Inside the arm's control box, the air valves should come as one unit that is built and tubed on the bench. Please design what they sit on.

The box is 447 × 367 mm inside. At its mouth the door lock's keeper, 40 mm high, stands 20 mm in from the left wall at mid-height. From the centre of its back, x across and y up, four M6 posts 30 mm high stand at x = ±190, y = ±150. Three 12 mm hoses pass through to the back at (0, 39), (182, 59) and (182, 19), each in a grommet for a 20 mm hole and a sheet of about 1.5 mm. Two 4 mm drain tubes also run to the back, at (104, −170) and (164, −170).

A manifold of 2.2 kg takes M5 screws from behind at (−180, −85) and (−40, −85). Two regulators of 0.3 kg take them at (−37, 125), (−3, 125), (38, 125) and (72, 125). The box is dry and closed. 120 a year.

The valves weigh 2.8 kg together and sit on four posts, so a flat sheet will do. The grommets ask for about 1.5 mm, and 1.52 mm sheet fits them.

I cut it by laser from galvanised DX51D. All thirteen holes and the outline come in one operation, with no drilling jig. In a dry box the zinc needs no paint.

The plate is 400 × 330 mm. That leaves 23 mm at each side and 18 mm above and below. The lock's keeper takes 20 mm of the left gap; the 3.5 mm that remain still let the plate be lowered past the box's edges with its valves on. The drain tubes pass 3 mm below its lower edge, so it can't grow much either way. The post holes keep 6.7 mm of sheet to the edge, and the corners are rounded to 8 mm.

Holes are 6.6 mm for the posts, 5.5 mm for the valves and 20 mm for the grommets. The clearance takes up small errors in the posts' places.

CAD program (CadQuery, mm):

```python
"""Valve plate."""

import cadquery as cq

T2 = 1.52
CLEAR = {4: 4.5, 5: 5.5, 6: 6.6, 8: 9, 10: 11, 12: 13.5, 16: 17.5, 20: 22}  # ISO 273 clearance holes
BRACKET_Z = 1744
HOSE_X = 182
HOSE_STEP = 20
CONTROL_Z = 1705
VALVE_PLATE = (400, 330)
VALVE_POSTS = (380, 300)


def corners(width, height, x=0, y=0):
    """The four corners of a rectangle about (x, y)."""
    return [(x + a * width / 2, y + b * height / 2) for a in (-1, 1) for b in (-1, 1)]


BOX_RISE, BOX_HOSE_HOLE = BRACKET_Z - CONTROL_Z, 20
BOX_HOSES = [(0, BOX_RISE), (HOSE_X, BOX_RISE + HOSE_STEP), (HOSE_X, BOX_RISE - HOSE_STEP)]  # supply, back from the receiver, out to it
MANIFOLD_AT = (-110, -85)
REGULATORS_AT = ((-20, 125), (55, 125))
VALVE_SCREWS = [(MANIFOLD_AT[0] + side * 70, MANIFOLD_AT[1]) for side in (-1, 1)] + [(x + side * 17, y) for x, y in REGULATORS_AT for side in (-1, 1)]

plate = cq.Workplane("XY").box(*VALVE_PLATE, T2, centered=(True, True, False)).edges("|Z").fillet(8)
for spots, d in ((corners(*VALVE_POSTS), CLEAR[6]), (BOX_HOSES, BOX_HOSE_HOLE), (VALVE_SCREWS, CLEAR[5])):
    plate = plate.faces(">Z").workplane(origin=(0, 0, 0)).pushPoints(spots).hole(d)

result = plate
```
